Each robot charges through two flat contacts, one per pole, in a plastic pocket at its rear. You design the contact; 8,000 are needed a year.

Distances run from the edge that faces the dock.
- Current: 30 A for up to ten minutes, several times a day.
- The dock's fingers wipe the front 20 mm. The pocket is 73 mm wide inside.
- The pocket's back wall, 2.5 mm of glass-filled nylon, lies between 20 and 22.5 mm. It is moulded round the contact.
- A ring lug for M4 is screwed on at 33 mm, 15 mm to one side of the middle. The other pole's lug sits 15 mm to the other side, on the opposite face of a 3 mm tongue.
- If the dock jams as the robot drives off, the pull on one contact reaches 90 N.

Copper 2 mm thick, blanked and pierced in one small die, suits 8,000 flat pieces a year. Silver plating keeps the wiped face conducting.

The blade is 60 x 21 mm, so the dock may miss sideways. A 14 mm wide tail carries the current through the wall to the lug. Its smallest section, at the 4.5 mm screw hole, is 9.5 x 2 = 19 mm², or 1.6 A/mm², which stays cool.

The tail sits 15 mm off the middle. Turned over, the same piece gives the other pole with its lug on the other side, so one die makes both.

Two 2 mm holes lie in the middle of the back wall, and the nylon flows through them. Sheared at both faces, they offer 4 x 3.14 = 12.6 mm². At 35 MPa that holds 440 N, well over the 90 N pull.

The part in build123d (millimetres):

```python
"""Contact. The docking edge lies along X at y = 0; the tail takes a ring lug."""

from build123d import *

WALL = 2.5
POCKET_BACK = -216
CONTACT = (60, 21)
CONTACT_T = 2
CONTACT_Y = -236
TAIL_X, TAIL_W, TAIL_L, TAIL_HOLE = 15, 14, 41, 33
ANCHOR_D, ANCHOR_PITCH = 2, 6  # the pocket's back wall flows through these holes in each tail, and holds it against the dock's pull
M4_FREE = 4.5
ANCHORS = [(TAIL_X + s * ANCHOR_PITCH / 2, POCKET_BACK + WALL / 2 - CONTACT_Y) for s in (-1, 1)]

with BuildPart() as contact:
    with BuildSketch() as outline:
        Rectangle(*CONTACT, align=(Align.CENTER, Align.MIN))
        with Locations((TAIL_X, 0)):
            Rectangle(TAIL_W, TAIL_L, align=(Align.CENTER, Align.MIN))
        fillet(outline.vertices(), 1)
        with Locations((TAIL_X, TAIL_HOLE)):
            Circle(M4_FREE / 2, mode=Mode.SUBTRACT)
        with Locations(*ANCHORS):
            Circle(ANCHOR_D / 2, mode=Mode.SUBTRACT)
    extrude(amount=CONTACT_T)

result = contact.part
```
